- Passes a child's finger push to a small switch inside a toy robot's chest.
- Datum: z forward from the torso's side seam; the button's axis runs along z through the switch.
- Switch: its plunger's top is at z = 23.6 at rest. It clicks after 0.25 mm at 1.6 N, and also returns the button.
- Opening in the shell: a rounded oblong of 12.8 x 9.3 mm. The rim round it, 16.1 x 12.6 mm outside, faces inward at z = 27.
- The chest's face slopes here, from about z = 33 at the opening's lower edge to about z = 37 at its upper edge.
- It goes in from behind, before the circuit board, and must not fall out forward.
- Tolerances must never leave the switch pressed.
- One per robot, 100,000 a year.

The risk is a button that holds its own switch down. I therefore stop the flange 0.4 mm short of the rim when the stem just touches the plunger. That float absorbs moulding and board tolerances, and the switch's own spring returns the button.

- **Cap:** 12.5 x 9 mm, which leaves at least 0.15 mm a side in the opening. Its top, at z = 37.5, is nearly level with the high side of the slope and stands clear on the low side, where a finger finds it. The top edge is rounded by 1.2 mm.
- **Flange:** 1.1 mm wider all round, so it catches behind the rim.
- **Stem:** a cross, 2.8 mm wide at its tip, central over the plunger.

Black ABS is moulded hollow, with 1.3 mm sides and a 1.8 mm roof, to limit sink marks. A solid round stem would still leave one on top: it would be about 3.1 mm thick where it meets the roof, 1.7 times the roof itself. The stem is therefore a cross of two ribs, each 2.8 mm wide and 0.8 mm thick at the tip; draft brings them to 1.05 mm at the roof, which is under 60% of its thickness. Everything tapers along z, so a two-plate mould does it.

The model, in build123d:

```python
"""Power button."""

import math
from functools import cache
from build123d import *

def slab(x0, x1, y0, y1, r=0):
    return [(x, y, r) if r else (x, y) for x, y in ((x0, y0), (x1, y0), (x1, y1), (x0, y1))]


rib_draft = 0.6  # degrees a side, on the cap's sides and the stem
power_size = (12.5, 9)
power_seat = 27
power_top = 37.5
board_z = 17
board_t = 1.6
switch_h = 5
button_float = 0.4  # between flange and seat, so that no tolerance holds a switch down


def mitre(a, b, c, first, second):
    """Corner b, after the sides ab and bc have moved to their left by first and second."""
    (ux, uy), (vx, vy) = [((q[0] - p[0]) / math.dist(p[:2], q[:2]), (q[1] - p[1]) / math.dist(p[:2], q[:2])) for p, q in ((a, b), (b, c))]
    along, across = (second - first) * (ux * vy - uy * vx), (first + second) / (1 + ux * vx + uy * vy) / 2
    along /= -max(1 - ux * vx - uy * vy, 0.3) * (1 + ux * vx + uy * vy) * 2
    return b[0] - (uy + vy) * across + (ux + vx) * along, b[1] + (ux + vx) * across + (uy + vy) * along


def contour(points, inset=0.0, z=0.0):
    """A closed outline through corners (x, y) or (x, y, radius), moved inward by inset."""
    if sum(p[0] * q[1] - p[1] * q[0] for p, q in zip(points, [*points[1:], points[0]])) < 0:
        points = points[::-1]
    corners = [Vector(*mitre(points[k - 1], p, points[(k + 1) % len(points)], inset, inset), z) for k, p in enumerate(points)]
    turns = []
    for k, (p, b) in enumerate(zip(points, corners)):
        u, v = (b - corners[k - 1]).normalized(), (corners[(k + 1) % len(points)] - b).normalized()
        half = math.radians(u.get_angle(v)) / 2
        radius = max(p[2] - math.copysign(1, u.cross(v).Z) * inset, 0.2) if len(p) > 2 else 0
        reach = radius * math.tan(half)
        turns.append((b - u * reach, b + (v - u).normalized() * radius * (1 / math.cos(half) - 1), b + v * reach) if radius else (b,))
    edges = []
    for turn, following in zip(turns, [*turns[1:], turns[0]]):
        edges += [Edge.make_three_point_arc(*turn)] if len(turn) > 1 else []
        edges.append(Edge.make_line(turn[-1], following[0]))
    return Wire(edges)


def pad(points, z0, z1, lean=rib_draft, inset=0.0):
    """An outline at z0, drawn to z1. It narrows on the way by lean degrees a side, or widens if that is negative."""
    start = contour(points, inset, z0)
    if not lean:
        return Solid.extrude(Face(start), (0, 0, z1 - z0))
    return Solid.make_loft([start, contour(points, inset + abs(z1 - z0) * math.tan(math.radians(lean)), z1)], ruled=True)


def cut(*tools):
    add(list(tools), mode=Mode.SUBTRACT)


def oval(size, y, grow=0.0):
    w, h = size[0] / 2 + grow, size[1] / 2 + grow
    return slab(-w, w, y - h, y + h, h - 0.4)


def button(body, seat, top):
    """A cap with a flange behind the shell, and a stem down to its switch. body(z0, z1, lean, inset) draws its outline."""
    with BuildPart() as cap:
        add([body(seat - button_float, top, rib_draft, 0), body(seat - button_float - 1.1, seat - button_float, 1, -1.1)])
        fillet(cap.edges().group_by(Axis.Z)[-1], 1.2)
        cut(body(seat - 2, top - 1.8, 1, 1.3))
        # The stem is a cross of thin ribs, which spares the top a sink mark
        add([Rot(0, 0, a) * pad(slab(-1.4, 1.4, -0.4, 0.4), board_z + board_t + switch_h, top - 1, -rib_draft) for a in (0, 90)])
    return cap.part


@cache
def make_power_button():
    return button(lambda *sizes: pad(oval(power_size, 0), *sizes), power_seat, power_top)


result = make_power_button()
```
